Each of the two feet of a drone's removable tail needs a metal end that plugs into a boom and is drawn tight by a collar, 300 a year, exposed to weather. Measured from the joint face, the boom offers a 22 mm bore, 12 mm deep; on the tail's side a nylon fairing with a 25.15 mm bore begins at 30 mm and has room to 55 mm, to be bonded on. The collar, 16 mm long, stays on the tail: its M30 by 1 thread must pass over whatever its 25.3 mm lip pulls on, and it must slide back clear of the boom. A round connector insert of 18.9 mm goes inside from the front, with its cable behind it, and the tail adds 25 N at 100 mm behind the face.

Three diameters do three jobs. The nose, 21.94 mm and 10 long, centres the tail with 0.06 mm of play. The flange, 28 mm and 2 thick, is what the collar pulls on: larger than its 25.3 mm lip, yet small enough to pass its thread, which is about 28.9 mm inside. The shank, 25 mm, fits the fairing.

The shank ends 54 mm behind the joint face, so 24 mm of it is bonded. The bare 28 mm before the fairing lets the 16 mm collar slide back clear.

A 19 mm bore right through takes the connector and its cable. It leaves 1.5 mm of wall in the nose, where 2.5 N m gives under 6 MPa.

It is turned from 6061 bar in two chuckings, with nose and flange face in the same one, because they set the tail's line. Chamfers of 0.5 mm lead it in, and anodising guards it from weather.

The model, in build123d:

```python
"""Tail spigot."""

from build123d import *

TAIL_TUBE_D = 25
SPIGOT_D, SPIGOT_NOSE, SPIGOT_FLANGE_D, SPIGOT_FLANGE, SPIGOT_SHANK, SPIGOT_BORE = 22, 10, 28, 2, 52, 19


def turned(profile, mode=Mode.ADD):
    """A profile of (radius, z), revolved about z."""
    with BuildSketch(Plane.XZ) as half:
        Polygon(*profile, align=None)
    revolve(half.sketch, Axis.Z, mode=mode)


def tail_spigot_profile():
    """From its flange's face on the socket."""
    nose, end, shank = SPIGOT_D / 2 - 0.03, SPIGOT_FLANGE + SPIGOT_SHANK, TAIL_TUBE_D / 2
    return [(SPIGOT_BORE / 2, -SPIGOT_NOSE), (nose - 0.5, -SPIGOT_NOSE), (nose, 0.5 - SPIGOT_NOSE), (nose, 0), (SPIGOT_FLANGE_D / 2, 0), (SPIGOT_FLANGE_D / 2, SPIGOT_FLANGE),
            (shank, SPIGOT_FLANGE), (shank, end - 0.5), (shank - 0.5, end), (SPIGOT_BORE / 2, end)]


with BuildPart() as spigot:
    turned(tail_spigot_profile())

result = spigot.part
```
